A driverless stacker carries its cameras and screen on a column above the deck. Design the column, 300 a year.

- Datum: the column's front face, its centre line and the top of its foot plate.
- The cap plate for the camera head lies 582 mm up.
- The foot plate has a 100 × 40 mm cable opening, centred 32 mm behind the front face. Four leads of up to 6 mm are drawn up inside after painting. A separate flat plate closes the column from behind before that.
- A screen housing wraps round the front. Its rear edges end 80 mm either side of the centre line, against the column's sides. The screen's lead comes out 223 mm up.
- A depth camera sits on the front, 538 mm up, on M4 screws 84 mm apart, with a 14 mm lead boss between them.
- A 300 N push at the top must not shift the cameras' aim.
- The deck's opening is 164 mm wide.

The screen housing's edges set the width at 160 mm. I make the column as a U of 3 mm S235 sheet, 90 mm deep and open at the back. The open back lets the camera's nuts be pressed in from inside. Then the flat plate is welded between the sides and makes it a closed box.

The box is far stiffer than the push needs. With about 2 million mm⁴, 300 N at 582 mm bend it by less than 0.1 mm. Any movement will come from the foot, not the column.

The sheet is cut by laser, brushed, and rolled at two corners of 27 mm outside radius. That leaves no sharp edge at head height.

Two 30 mm holes pass the leads of screen and depth camera with their plugs' ends. Beside the upper one, two 5.4 mm holes take press-in M4 nuts, because 3 mm is thin for a thread that is used again.

The model, in OpenSCAD:

```openscad
// Tower column.

$fn = 96;

CLINCH_HOLE = 5.4;
PLATE_T = 12;
TOP_PLATE_Z = 1268;
FRAME_TOP = TOP_PLATE_Z + PLATE_T;
TOWER_W = 160;
TOWER_DEPTH = 90;
TOWER_T = 3;
TOWER_R = 27;
TOWER_FOOT_T = 10;
TOWER_TOP = 1872;
TOWER_Z = FRAME_TOP + TOWER_FOOT_T;
SCREEN_Z = 1513;
DEPTH_CAMERA_Z = 1828;
DEPTH_SCREW_X = [-42, 42];
eps = 0.1;


// Round holes through the front wall, at [x, z] points.
module holes(d, at) {
    for (p = at)
        translate([p[0], TOWER_T + eps, p[1]])
            rotate([90, 0, 0])
                cylinder(d = d, h = TOWER_T + 2 * eps);
}

// The filled tower outline at a depth into the sheet, round at the front corners.
module outline(depth, back) {
    hull() {
        for (x = [-1, 1] * (TOWER_W / 2 - TOWER_R))
            translate([x, TOWER_R])
                circle(TOWER_R - depth);
        translate([depth - TOWER_W / 2, TOWER_R])
            square([TOWER_W - 2 * depth, back - TOWER_R]);
    }
}

// The bent sheet, open at the back.
module band() {
    difference() {
        outline(0, TOWER_DEPTH);
        outline(TOWER_T, TOWER_DEPTH + eps);
    }
}


difference() {
    linear_extrude(TOWER_TOP - TOWER_Z)
        band();
    holes(30, [[0, SCREEN_Z - TOWER_Z], [0, DEPTH_CAMERA_Z - TOWER_Z]]);
    holes(CLINCH_HOLE, [for (x = DEPTH_SCREW_X) [x, DEPTH_CAMERA_Z - TOWER_Z]]);
}
```
